- Insulating screen between three live copper links and the earthed front wall of a gas tank. The tank must withstand a 75 kV impulse.
- Datum: the middle bushing's axis and the wall's inner face.
- Bushings pass through the wall at x = -110, 0 and 110 mm. Their inner ends are 42 to 44 mm across, up to a 62 mm shed that begins 50.5 mm behind the wall. Until their common clamp is tightened from outside, each can shift 1 mm any way in its seat.
- The links are 30 mm wide, with their front faces 61.5 mm behind the wall. They run upward from 16 mm below the row.
- The wall ends in a step whose upper face is 132.5 mm above the row; from there the tank reaches further forward.
- Room in the narrowest tank: side walls at x = ±205.5, floor 122.5 mm below the row, and ribs on the side walls from 225 mm above it.
- Dry air, sealed for life. It carries only its own weight.
- 900 a year.

Only 61.5 mm of gas separates the links from earthed steel, so a solid sheet is put between them and a spark has to go round its edge. G10 laminate insulates, and at 3 mm it is stiff enough to stand on three bushings. It is routed from sheet, which needs no tool for 900 a year.

The 44.2 mm holes slide over the bushings' ends until the sheet meets the first sheds, where it is bonded. That leaves 8 mm between sheet and links. The holes have only 0.1 mm of play a side, so the sheet goes on before the bushings' clamp is tightened, and centres them.

The outline is as large as the tank allows where it matters:
- 376 mm wide: 63 mm beyond the outer links' edges, and 17.5 mm short of the side walls.
- 220 mm upward: 87.5 mm past the step's earthed corner, and 5 mm below the ribs.
- 100 mm downward: 84 mm past the links' ends.

Whether this holds 75 kV is for the impulse test to show.

The part in FreeCAD (millimetres):

```python
"""Link barrier."""

import FreeCAD as App
import Part
from FreeCAD import Vector


CABLE_X = (-110, 0, 110)
BARRIER_T = 3


def link_barrier_holes():
    return [Part.makeCylinder(44.2 / 2, BARRIER_T + 2, Vector(x, 0, -1)) for x in CABLE_X]


def make_link_barrier():
    """Bonded on the three cable bushings, between the links and the tank's lower front.
    The middle bushing's axis is z, and y points up; z = 0 is the face toward the links, 53.5 behind the wall's inner face."""
    plate = Part.makeBox(376, 320, BARRIER_T, Vector(-188, -100, 0))
    corners = [e for e in plate.Edges if abs(e.Length - BARRIER_T) < 1e-6]
    return plate.makeFillet(10, corners).cut(link_barrier_holes())


result = make_link_barrier()
Part.show(result)
```
